The boom of a water-driven toy excavator is made of two halves; this is the right one, 60,000 a year. Coordinates are forward and up from its foot pivot, then out from the seam. At the foot it turns in a 6.25 mm hole in a wall from 8.6 to 13.5 mm out. At (139, 79.5) the stick, 16.6 mm wide, turns on a 5.5 mm stub that ends 13.1 mm out.

Two cylinders, 13 mm wide at their pivots, swing on 5 mm trunnions that end 11 mm out: one below at (57.5, 45.5), one on top at (65.5, 75.5), which a child must be able to lift out. Each pushes with 71 N at worst. The upper one's rod runs to a pin at (111, 89.5), which rises as the stick folds in. The left half brings 3.08 mm pegs at (0, -10), (7, 29), (36, 47) and (108, 69.5), and a split pin at (66.5, 58.8) whose barbs close through 3.7 mm and sit 1.85 mm out. Two tube guides, with stems 2.8 mm thick, 6 mm wide in the wall and 8.8 mm wide behind it, are held in the seam along the back.

Everything that turns on this boom turns about an axis square to the seam. A half shell in ABS can therefore have all its seats in the line of draw and simply close on both cylinders. It is 8.3 mm deep with 1.5 mm walls.

At the head the wall steps out to 14.3 mm, so that the stick fits inside with 0.3 mm to spare and its stub gets a hole of 5.75 mm. At the foot a hollow 6 mm axle is moulded on.

Each trunnion has a round cup, 5.3 mm wide, that takes half of the 71 N. The upper cup is slotted toward the top, with a sill that overlaps the trunnion's end by 0.4 mm: the lugs spread and the cylinder clips out. The slot leans 10°, so that thrust points away from it. Six-sided sockets take the pegs. Near the cylinders, where the halves would be spread, the split pin's barbs lie in a well.

The model, in CadQuery:

```python
"""Right boom shell."""

import math
import cadquery as cq

WALL = 1.5
DRAFT, RIB_DRAFT = 1.0, 0.75  # degrees: outsides of the cups, far ends of the sockets and the axle's bore; walls, posts and seats
PEG = 3.0
PEG_GRIP = 3
BOSS_WALL = 1.2
PLAY = 0.25  # a running pin is this much smaller than its hole
SIDE_PLAY = 0.3
LEAD = 0.3  # lead-in chamfers
BARB_LAND = 0.4
RAMP = 20
SNAP_HOLE = 3.7
SNAP_GRIP = 9
SNAP_HEAD_THICK = 1
WELL, WELL_WALL = 4.9, 1.2  # on the arm the barbs lie in wells
TRUNNION = 5
TRUNNION_END = 11
BOOM_TRUNNION, STICK_TRUNNION, STICK_PIVOT = (57.5, 45.5), (65.5, 75.5), (139, 79.5)  # on the boom
HEEL = (-28, 10)  # the pin of the upper cylinder's rod, from the stick's pivot
ARM_HALF = 8.3
LUG_R = 6.3
LUG_OUT = 13
CUP_RIB_ANGLE = 70
CUP_SLOT_LEAN = 10
CUP_SILL = 0.4
FOOT_STUB = 6
STICK_STUB = 5.5
RIVET, RIVET_HIGH = 1.8, 0.4
BRACKET_HALF = 13.5
FOOT_R = 17.5
BOOM = [(-FOOT_R, -FOOT_R, FOOT_R - 0.1), (FOOT_R, -FOOT_R, FOOT_R - 0.1), (FOOT_R, 2, 15), (21.5, 18.5, 30), (35, 34.2, 30), (127.5, 68.2), (122.5, 81),
        (56.5, 65.5, 100), (22.5, 56.5, 60), (3.5, 46.5, 30), (-12.5, 23.5, 40), (-FOOT_R, 3, 20)]
BOOM_LUG = [(55.5, 63), (77, 68), (72, 82, 5), (57.5, 81.5, 3)]
BOOM_PLATE = [(45.5, 39.5), (52, 36.6, 4), (63, 38.6, 4), (66.5, 46.5), (55, 53.5, 3), (47, 48.5, 3)]
BOOM_SLOT = [(42, 33), (70, 43), (68, 50), (40, 40)]  # the boom cylinder swings in this opening
BOOM_BEAD, BOOM_BEAD_RUN, BEAD_HIGH = (0.7, 2.3), [(18, 23), (30, 18), (125, 55), (116, 68), (30, 44)], 0.6  # along the lower edge
DOUBLER_EDGE = [(-4.8, 30.6), (14.8, 10.6), (14.4, 7.4), (16, 7.2), (16.4, 11.2), (-3.6, 31.8)]
BOOM_PEGS, BOOM_WELL = [(0, -10), (7, 29), (36, 47), (108, 69.5)], (66.5, 58.8)
BOOM_RIVETS = [(60, 62.3), (81, 55.5), (104, 72.5), (114.5, 74.5), (112, 67.5), (7.5, 36.3), (21, 25.3), (-4.7, 28), (19.2, 15.7), (12, 9.6)]
BOOM_DIMPLE, DIMPLE_DEEP = 5, 0.3  # round the third rivet
BOOM_GUIDES = [((-4.8, 34.6), 55.2), ((36.5, 60.2), 14.8)]  # seat on the back, slope
FORK_HALF, FORK_RAMP = 14.3, 8.5
FORK = [(124, 67), (127.5, 68.3), (133.5, 68.6), (149, 76.5, 5), (144.5, 88, 5), (128, 81.6), (122.6, 80.7), (119.2, 80)]
GUIDE_STEM = 2.8
GUIDE_NECK = 6


def polar(length, angle, start=(0, 0)):
    return (start[0] + length * math.cos(math.radians(angle)), start[1] + length * math.sin(math.radians(angle)))


def plus(a, b):
    return (a[0] + b[0], a[1] + b[1])


def heading(start, end):
    return math.degrees(math.atan2(end[1] - start[1], end[0] - start[0]))


def lean(height, angle=DRAFT):
    """How far a drafted wall leans in over its height."""
    return abs(height) * math.tan(math.radians(angle))


def anticlockwise(corners):
    area = sum(a[0] * b[1] - a[1] * b[0] for a, b in zip(corners, corners[1:] + corners[:1]))
    return corners if area > 0 else corners[::-1]


def outline(corners, level=0, plane="XY"):
    """Lines through corners (x, y), with an arc at each corner (x, y, radius)."""
    corners = anticlockwise(corners)
    spots, runs = [cq.Vector(*c[:2]) for c in corners], []
    for k, (corner, here) in enumerate(zip(corners, spots)):
        if len(corner) < 3 or corner[2] <= 0:
            runs.append((here, None, here))
            continue
        back, on = (spots[k - 1] - here).normalized(), (spots[(k + 1) % len(spots)] - here).normalized()
        half, radius = math.acos(back.dot(on)) / 2, corner[2]
        crown = here + (back + on).normalized() * (radius / math.sin(half) - radius)
        runs.append((here + back * (radius / math.tan(half)), crown, here + on * (radius / math.tan(half))))
    last = runs[0][0]
    wire = cq.Workplane(plane).workplane(offset=level).moveTo(last.x, last.y)
    for start, crown, end in runs:
        if (start - last).Length > 1e-6:
            wire = wire.lineTo(start.x, start.y)
        if crown is not None:
            wire = wire.threePointArc((crown.x, crown.y), (end.x, end.y))
        last = end
    return wire.close()


def rect(x0, x1, y0, y1, r=0):
    return [(x0, y0, r), (x1, y0, r), (x1, y1, r), (x0, y1, r)]


def around(at, wide, high, r=0):
    return rect(at[0] - wide / 2, at[0] + wide / 2, at[1] - high / 2, at[1] + high / 2, r)


def inset(corners, by):
    """The same outline, drawn further in."""
    corners, moved = anticlockwise(corners), []
    for before, corner, after in zip(corners[-1:] + corners, corners, corners[1:] + corners[:1]):
        here = cq.Vector(*corner[:2])
        come, go = (here - cq.Vector(*before[:2])).normalized(), (cq.Vector(*after[:2]) - here).normalized()
        spot = here + cq.Vector(-come.y - go.y, come.x + go.x) * (by / (1 + come.dot(go)))
        radius = corner[2] - math.copysign(1, come.cross(go).z) * by if len(corner) > 2 and corner[2] else 0
        moved.append((spot.x, spot.y, radius if radius > 0.35 else 0))
    return moved


def hexagon(across, at=(0, 0)):
    return [polar(across / math.sqrt(3), 30 + 60 * k, at) for k in range(6)]


def prism(corners, start, end, angle=DRAFT):
    """An outline extruded from one level to another, narrowing by the draft on its way."""
    base = outline(corners, start)
    if not angle:
        return base.extrude(end - start)
    top = outline(inset(corners, lean(end - start, angle)), end)
    return cq.Workplane(obj=cq.Solid.makeLoft([base.val(), top.val()], True))


def placed(body, at, turn):
    return body.rotate((0, 0, 0), (0, 0, 1), turn).translate((*at, 0))


def turned(profile, at=(0, 0)):
    """A profile of (radius, level) revolved about the Z axis."""
    return outline(profile, plane="XZ").revolve(360, (0, 0, 0), (0, 1, 0)).translate((*at, 0))


def disc(d, at, start, end, angle=DRAFT):
    """A round prism, narrowing by the draft on its way."""
    return turned([(0, start), (d / 2, start), (d / 2 - lean(end - start, angle), end), (0, end)], at)


def peg(d, at, start, end, angle=0):
    """A pin with a lead-in at its tip."""
    neck, tip = end - math.copysign(LEAD, end - start), d / 2 - lean(end - start, angle)
    return turned([(0, start), (d / 2, start), (tip, neck), (tip - LEAD, end), (0, end)], at)


def bore(d, at, start, end, lead=LEAD, angle=0):
    """The inside of a hole with a lead-in at its mouth."""
    neck = start + math.copysign(lead, end - start)
    return turned([(0, start), (d / 2 + lead, start), (d / 2, neck), (d / 2 - lean(end - start, angle), end), (0, end)], at)


def boss(d, at, root, tip):
    """The drafted wall round a hole of diameter d."""
    return disc(d + 2 * BOSS_WALL, at, tip, root, -RIB_DRAFT)


def ramp(rise):
    """The length of a lead-in that rises so far."""
    return rise / math.tan(math.radians(RAMP))


ARM_INSIDE = ARM_HALF - WALL
ARM_CLEAR = ARM_HALF + SIDE_PLAY  # the inner faces of what straddles boom or stick
HEAD_SEAT = ARM_HALF - SNAP_HEAD_THICK
WELL_FLOOR = SNAP_GRIP - HEAD_SEAT


def bearing_cup(body, at, r, rim, out, pin_end):
    """A round boss with a blind seat for a trunnion."""
    rib = prism(around((0, 0), 2 * r - 2, BOSS_WALL), out - 0.3, out + RIVET_HIGH, 10)
    return (
        body.union(turned([(0, rim), (r, rim), (r - lean(out - rim), out, 0.7), (0, out)], at))
        .cut(disc(TRUNNION - 1, at, rim, pin_end + 0.7, RIB_DRAFT))  # room for the gate mark on the trunnion's end
        .cut(bore(TRUNNION + PLAY + 0.05, at, rim, pin_end + SIDE_PLAY / 2, lead=0.2, angle=RIB_DRAFT))
        .union(placed(rib, at, CUP_RIB_ANGLE))
    )


def cup_slot(at, toward):
    """Opens a cup upward, so that a barrel whose rod points to that place clips in and out. The lugs spread as its trunnions ride over the sills."""
    r, sill, floor = (TRUNNION + PLAY) / 2, TRUNNION_END - CUP_SILL, TRUNNION_END + SIDE_PLAY / 2
    section = [(0, ARM_INSIDE - 0.5), (2 * LUG_R, ARM_INSIDE - 0.5), (2 * LUG_R, floor), (r + BARB_LAND + ramp(floor - sill), floor), (r + BARB_LAND, sill), (r, sill), (r - ramp(floor - sill), floor), (0, floor)]
    slot = (
        cq.Workplane("XZ").polyline(section).close().extrude(LUG_R, both=True)
        .intersect(prism(rect(0, 2 * LUG_R, -r - 0.1, r + 0.1), ARM_INSIDE - 0.5, LUG_OUT, RIB_DRAFT))
    )
    return placed(slot, at, heading(at, toward) + 90 - CUP_SLOT_LEAN)


def guide_notch(at, slope):
    return placed(prism(rect(-GUIDE_NECK / 2 - 0.1, GUIDE_NECK / 2 + 0.1, -2 * WALL, 1), 0, GUIDE_STEM / 2 + 0.05, 0), at, slope)


def beyond_neck(gap):
    """The area in front of the boom's end wall."""
    (x0, y0), (x1, y1), far = BOOM[5], BOOM[6], STICK_PIVOT[0] + 30
    dx, dy = x1 - x0, y1 - y0
    return [(x0 - dx + gap, y0 - dy), (far, y0 - dy), (far, y1 + dy), (x1 + dx + gap, y1 + dy)]


def fork_ramp(drop):
    """All under the slope on which the boom widens to its fork."""
    start, end = FORK[0], FORK[-1]
    along = cq.Plane((*start, 0), (end[1] - start[1], start[0] - end[0], 0), (start[0] - end[0], start[1] - end[1], 0))
    low, high = ARM_HALF - drop * 1.2, FORK_HALF - drop
    return (
        cq.Workplane(along).workplane(offset=-30)
        .polyline([(-1, 0), (40, 0), (40, high), (FORK_RAMP + drop * 0.3, high), (0, low), (-1, low - 0.7)]).close()
        .extrude(40)
    )


shell = prism(BOOM, 0, ARM_HALF, RIB_DRAFT).faces(">Z").edges().fillet(0.6)

fork = prism(FORK, ARM_HALF - 1, FORK_HALF + 1, RIB_DRAFT).intersect(fork_ramp(0))
shell = shell.union(fork.cut(prism(beyond_neck(-0.05), 0, ARM_CLEAR, 0)))

bead = prism(inset(BOOM, BOOM_BEAD[0]), ARM_HALF - 0.1, ARM_HALF + BEAD_HIGH, 0).cut(prism(inset(BOOM, BOOM_BEAD[1]), ARM_INSIDE, FORK_HALF, 0))
shell = shell.union(bead.intersect(prism(BOOM_BEAD_RUN, 0, FORK_HALF, 0)))
shell = shell.union(prism(DOUBLER_EDGE, ARM_HALF - 0.1, ARM_HALF + BEAD_HIGH, 20))

shell = shell.cut(prism(inset(BOOM, WALL), 0, ARM_INSIDE, RIB_DRAFT))
shell = shell.cut(
    prism(inset(FORK, WALL), ARM_CLEAR, FORK_HALF, RIB_DRAFT)
    .intersect(fork_ramp(WALL))
    .intersect(prism(beyond_neck(2), 0, FORK_HALF, 0))
)

shell = shell.union(boss(STICK_STUB + PLAY, STICK_PIVOT, FORK_HALF - 1, ARM_CLEAR))
tie = prism(rect(-STICK_STUB / 2, STICK_STUB / 2, 0, 5), FORK_HALF - 1, ARM_CLEAR, RIB_DRAFT)
shell = shell.union(placed(tie, STICK_PIVOT, heading(FORK[5], FORK[4])))  # ties it to the rim
shell = shell.cut(bore(STICK_STUB + PLAY, STICK_PIVOT, ARM_CLEAR, FORK_HALF, angle=RIB_DRAFT))

shell = shell.cut(prism(BOOM_SLOT, 0, ARM_INSIDE, RIB_DRAFT))
shell = shell.union(prism(BOOM_LUG, ARM_INSIDE, ARM_HALF + 0.2, 3))
shell = shell.union(prism(BOOM_PLATE, ARM_INSIDE, ARM_HALF + 2 * BEAD_HIGH, 3))
for at in (BOOM_TRUNNION, STICK_TRUNNION):
    shell = bearing_cup(shell, at, LUG_R, ARM_INSIDE, LUG_OUT, TRUNNION_END)
shell = shell.cut(cup_slot(STICK_TRUNNION, plus(STICK_PIVOT, HEEL)))

# stub axle
axle_end = BRACKET_HALF - 0.8
shell = shell.union(peg(FOOT_STUB, (0, 0), ARM_HALF - 0.1, axle_end, angle=RIB_DRAFT))
shell = shell.cut(disc(FOOT_STUB - 2.5, (0, 0), axle_end, ARM_HALF - 0.1, DRAFT))

# posts from the wall to the seam, with six-sided sockets that grip round pegs along six lines, drafted beyond the pegs' reach
root = ARM_INSIDE + 0.3
for at in BOOM_PEGS:
    shell = (
        shell.union(boss(PEG, at, root, 0))
        .cut(prism(hexagon(PEG, at), 0, PEG_GRIP, 0))
        .cut(prism(hexagon(PEG, at), PEG_GRIP, root - 0.5, DRAFT))
    )

# a post with a well for a snap pin's barbs, and the hole that closes them and behind which they spring out
shell = (
    shell.union(disc(WELL + 2 * WELL_WALL, BOOM_WELL, 0, ARM_INSIDE + 0.5, -RIB_DRAFT))
    .cut(disc(WELL, BOOM_WELL, WELL_FLOOR, LUG_OUT, -RIB_DRAFT))
    .cut(bore(SNAP_HOLE + 2 * lean(WELL_FLOOR, RIB_DRAFT), BOOM_WELL, 0, WELL_FLOOR, angle=RIB_DRAFT))
)

for seat in BOOM_GUIDES:
    shell = shell.cut(guide_notch(*seat))

shell = shell.cut(disc(BOOM_DIMPLE, BOOM_RIVETS[2], ARM_HALF, ARM_HALF - DIMPLE_DEEP, 20))
for at in BOOM_RIVETS:
    shell = shell.union(turned([(0, ARM_HALF - 0.4), (RIVET / 2, ARM_HALF - 0.4), (RIVET / 2 - 0.1, ARM_HALF + RIVET_HIGH, 0.35), (0, ARM_HALF + RIVET_HIGH)], at))

result = shell
```
